Close the underside of a small servo's aluminium case, hold its circuit board and trap its lead grommet; 30,000 are needed a year. Measured from the middle of the joint face, z up, the case is 40.3 × 20.2 mm with 1.3 mm corners, and its rim has a rebate 0.85 mm in from the outside and 1.1 mm deep, with 1.7 mm corners; four 1.7 mm screws at x ±17.5, y ±7.5 have heads 3.2 mm across and 1.4 mm high, which bear 0.7 mm below the joint and must not stand out underneath. The board, 28.4 × 16.2 × 0.8 mm with parts on its underside, has that underside at z 0.3 and must be pressed up against the case's motor seat and ribs, near its long edges at x -4.5 and 13, while the grommet's flange, 7.8 mm wide, stands on the joint plane from x 16.4 to 18.9; the cover may reach 3 mm below the joint.

The cover has to locate, clamp and insulate, so I mould it in glass-filled nylon, PA6-GF30, where one shot gives all three. It is 2.2 mm deep with a 1 mm floor, which leaves 1.5 mm under the board for its parts.

A lip 1 mm high and 0.8 mm thick enters the case's rebate with 0.15 mm of play a side. Four ledges rise to z 0.1, and each carries a blunt pip up to z 0.5, 0.4 mm across at its foot and 0.1 mm at its tip, which the screws crush to suit each board. They overlap its edges by only 1 mm and leave the rest free. A 0.8 mm board may be 0.08 mm thinner or thicker, so its underside lies between z 0.38 and 0.22. Flat ledges at z 0.32 would leave a thin one 0.06 mm loose, and a thick one could hold the joint open by 0.1 mm; the pips give way by 0.12 to 0.28 mm and press them all. The thickest board flattens a pip to 0.31 mm across, or 0.075 mm², which at about 150 MPa takes 11 N. That bows the cover by only a few hundredths of a millimetre between its screws, where a ridge across the whole ledge would bow it by nearly 0.1 mm. The lip is cut away at the grommet, which then rests on the cover's rim.

Each screw passes a solid corner post with 1.7 mm of nylon under the head. The heads sit in 3.4 mm seats and end 0.1 mm inside the bottom plane. A shallow step, 0.45 mm deep, surrounds each seat.

CAD program (FreeCAD, mm):

```python
"""Bottom cover. Its underside is z = 0 here; the joint face is at MIDDLE_Z, 2.2 mm up."""

import math
import FreeCAD as App
import Part
from FreeCAD import Vector

CASE_L = 40.3
CASE_W = 20.2
CORNER_R = 1.3
MIDDLE_Z = 2.2
LOOSE_FIT = 0.15  # play a side of the nylon lip in the aluminium case
LEAD_IN = 0.3
ROOT_R = 0.3  # inside corners of the mouldings
LIP_H, LIP_T = 1, 0.8
REBATE_INSET, REBATE_R, REBATE_DEPTH = 0.85, 1.7, 1.1  # both ends of the middle case
LIP_INSET = REBATE_INSET + LOOSE_FIT
SCREW_X, SCREW_Y = 17.5, 7.5
SCREW_HEAD_D = 3.2
SCREW_CLEAR_D = 1.9
SCREW_SEAT_Z = 1.5
SCREW_PLACES = [(sx * SCREW_X, sy * SCREW_Y) for sx in (-1, 1) for sy in (-1, 1)]
EDGE = 0.1
DECK_FLOOR_T = 1.2
CHANNEL_R = 1.4
BOARD_RIB_X = 13
BOTTOM_FLOOR_T, BOTTOM_EDGE_R = 1, 0.3
RECESS_SIZE, RECESS_DEPTH = 4.9, 0.45
LEDGE_XS, LEDGE_T, LEDGE_L = (-4.5, BOARD_RIB_X), 1, 1.2  # they clamp the board, under the motor seat and the ribs
PIP_D, PIP_TIP_D, PIP_H = 0.4, 0.1, 0.4  # one on each ledge, crushed by the board
BOARD_T = 0.8
BOARD_TOP = MIDDLE_Z + REBATE_DEPTH  # level with the rebate's floor
BOARD_Z = BOARD_TOP - BOARD_T
LEDGE_Z = BOARD_Z - PIP_H / 2  # a board of true thickness crushes half the pip's height
NOTCH_W = 6.2
GROMMET_FLANGE = 0.8
GROMMET_FLANGE_T = 2.5
END_WALL_X = SCREW_X + CHANNEL_R  # inside of the middle case


def block(x, y, z, length, width, height):
    """A box centred on x, y and standing on z."""
    return Part.makeBox(length, width, height, Vector(x - length / 2, y - width / 2, z))


def rounded_block(x, y, z, length, width, height, radius):
    box = block(x, y, z, length, width, height)
    uprights = [e for e in box.Edges if abs(e.CenterOfMass.z - (z + height / 2)) < 1e-5]
    return box.makeFillet(radius, uprights)


def edges_at(shape, z):
    return [e for e in shape.Edges if abs(e.CenterOfMass.z - z) < 1e-5]


def case_block(z, height, inset=0.0, radius=CORNER_R):
    return rounded_block(0, 0, z, CASE_L - 2 * inset, CASE_W - 2 * inset, height, radius)


def discs(z, d, height, places):
    return [Part.makeCylinder(d / 2, height, Vector(x, y, z)) for x, y in places]


def corner_posts(z, post_r, height):
    """A post round each case screw, run out into its corner."""
    return [
        rounded_block(x + math.copysign(post_r, x), y + math.copysign(post_r, y), z, 4 * post_r, 4 * post_r, height, post_r)
        for x, y in SCREW_PLACES
    ]


def lip_room(z, inset, post_r, height):
    """The room inside a lip, less the corner posts."""
    room = block(0, 0, z, CASE_L - 2 * inset, CASE_W - 2 * inset, height)
    return room.cut(corner_posts(z, post_r, height))


lip_top, inner_y = MIDDLE_Z + LIP_H, CASE_W / 2 - LIP_INSET - LIP_T

cover = case_block(0, MIDDLE_Z)
cover = cover.makeFillet(BOTTOM_EDGE_R, edges_at(cover, 0))
lip = case_block(MIDDLE_Z, LIP_H, LIP_INSET, REBATE_R)
lip = lip.makeChamfer(LEAD_IN, edges_at(lip, lip_top))
cover = cover.fuse(lip).removeSplitter()

# tray, ledges for the board and a seat for the grommet
room = lip_room(BOTTOM_FLOOR_T, LIP_INSET + LIP_T, SCREW_HEAD_D / 2 + DECK_FLOOR_T - LEAD_IN, lip_top - BOTTOM_FLOOR_T)
cover = cover.cut(room).removeSplitter()
cover = cover.makeFillet(ROOT_R, edges_at(cover, BOTTOM_FLOOR_T))
ledge_places = [(x, side * (inner_y - LEDGE_L / 2)) for x in LEDGE_XS for side in (-1, 1)]
ledges = [block(x, y, BOTTOM_FLOOR_T, LEDGE_T, LEDGE_L, LEDGE_Z - BOTTOM_FLOOR_T) for x, y in ledge_places]
cover = cover.multiFuse(ledges).removeSplitter()
pips = [Part.makeCone(PIP_D / 2, PIP_TIP_D / 2, PIP_H, Vector(x, y, LEDGE_Z)) for x, y in ledge_places]
cover = cover.multiFuse(pips).removeSplitter()
grommet_seat = block(END_WALL_X, 0, MIDDLE_Z, 2 * GROMMET_FLANGE_T, NOTCH_W + 2 * GROMMET_FLANGE + 2 * EDGE, LIP_H)
cover = cover.cut(grommet_seat).removeSplitter()

# a shallow step and a sunk seat for each screw head
recesses = [
    rounded_block(sx * CASE_L / 2, sy * CASE_W / 2, 0, 2 * RECESS_SIZE, 2 * RECESS_SIZE, RECESS_DEPTH, SCREW_HEAD_D / 2)
    for sx in (-1, 1)
    for sy in (-1, 1)
]
cover = cover.cut(recesses)
cover = cover.cut(discs(0, SCREW_HEAD_D + 2 * EDGE, SCREW_SEAT_Z, SCREW_PLACES))
cover = cover.cut(discs(0, SCREW_CLEAR_D, lip_top, SCREW_PLACES))

result = cover.removeSplitter()
Part.show(result)
```
